A handwheel drives a worm inside a weatherproof gearbox, and we need the shaft between them. Measure along its axis from the middle of the worm, positive inwards.

- Bearings: 14 mm bores in iron, from -35.2 to -22 and from 22 to a blind end at 36.
- Lip seal for a 14 mm shaft, from -42.2 to -35.2. The shaft is pushed in through it.
- Worm: 14 mm bore, from -19.9 to 19.9, with a 4 mm cross-hole at 15.5.
- Handwheel: boss from -143 to -122 with an 11 mm square hole, clamped by an M6 × 16 screw through a 3 mm washer. Its rim is 154 mm across and reaches -159.5.

A person may pull 250 N at the rim in any direction. The outer end stands in the rain. Annual quantity is 4,000.

Cold-drawn stainless 303 bar resists the rain, keeps a clean surface under the seal and machines easily. One diameter of 13.95 mm throughout runs in the 14 mm bores and can be centreless ground.

The rim's front is 124 mm outside the bearing and 77 mm off the axis. A 250 N pull there bends the shaft most when it slants, square to the line from there to the bearing, which is 146 mm long: 36.5 N m, or about 137 MPa in bending, against a yield of 400. The same pull along the rim gives 19.3 N m of torque, about 75 MPa in the square, which the M6 hole weakens a little.

The outer 20.7 mm is milled to a 10.95 mm square. The boss is 21 mm long, so the shaft ends 0.3 mm inside it and the washer clamps the wheel against the shoulder. The M6 hole is 19 mm deep. The inner end stops at 34, clear of the blind bottom. Both ends have 1 mm chamfers, which start the shaft through the seal and bores. The 4 mm cross-hole passes the seal's lip too, and sharp edges there can cut it, so both mouths of the hole have a smooth 0.3 mm rounding.

The model, in FreeCAD:

```python
"""Input shaft."""

import FreeCAD as App
import Part
from FreeCAD import Vector

PLAY = 0.05
WORM_PIN_D = 4
WORM_PIN_X = 15.5
PIN_HOLE_ROUNDING = 0.3  # the hole passes the seal's lip, which a sharp edge can cut
SHAFT_D, SHAFT_END = 14, 34  # its inner end
SQUARE, SQUARE_L, SHAFT_TAP_DEPTH = 11, 20.7, 19  # the square ends inside the wheel's boss, so that the washer clamps it
WHEEL_X = -141
BOSS_BACK = -19
SHAFT_FROM = WHEEL_X - BOSS_BACK - SQUARE_L

side = SQUARE - PLAY
square = Part.makeBox(side, side, SQUARE_L, Vector(-side / 2, -side / 2, SHAFT_FROM))
around_square = Part.makeCylinder(SHAFT_D, SQUARE_L, Vector(0, 0, SHAFT_FROM)).cut(square)
tap_hole = Part.makeCylinder(6 / 2, SHAFT_TAP_DEPTH, Vector(0, 0, SHAFT_FROM))
pin_hole = Part.makeCylinder(WORM_PIN_D / 2, 2 * SHAFT_D, Vector(0, -SHAFT_D, WORM_PIN_X), Vector(0, 1, 0))

shaft = Part.makeCylinder((SHAFT_D - PLAY) / 2, SHAFT_END - SHAFT_FROM, Vector(0, 0, SHAFT_FROM))
end_edges = [e for e in shaft.Edges if isinstance(e.Curve, Part.Circle)]
shaft = shaft.makeChamfer(1, end_edges)
shaft = shaft.cut(around_square).cut(tap_hole).cut(pin_hole)

# the two mouths of the pin's hole
mouths = [
    e
    for e in shaft.Edges
    if abs(e.CenterOfMass.y) > SQUARE / 2 and abs(e.CenterOfMass.z - WORM_PIN_X) < WORM_PIN_D / 2
]
shaft = shaft.makeFillet(PIN_HOLE_ROUNDING, mouths)

result = shaft
Part.show(result)
```
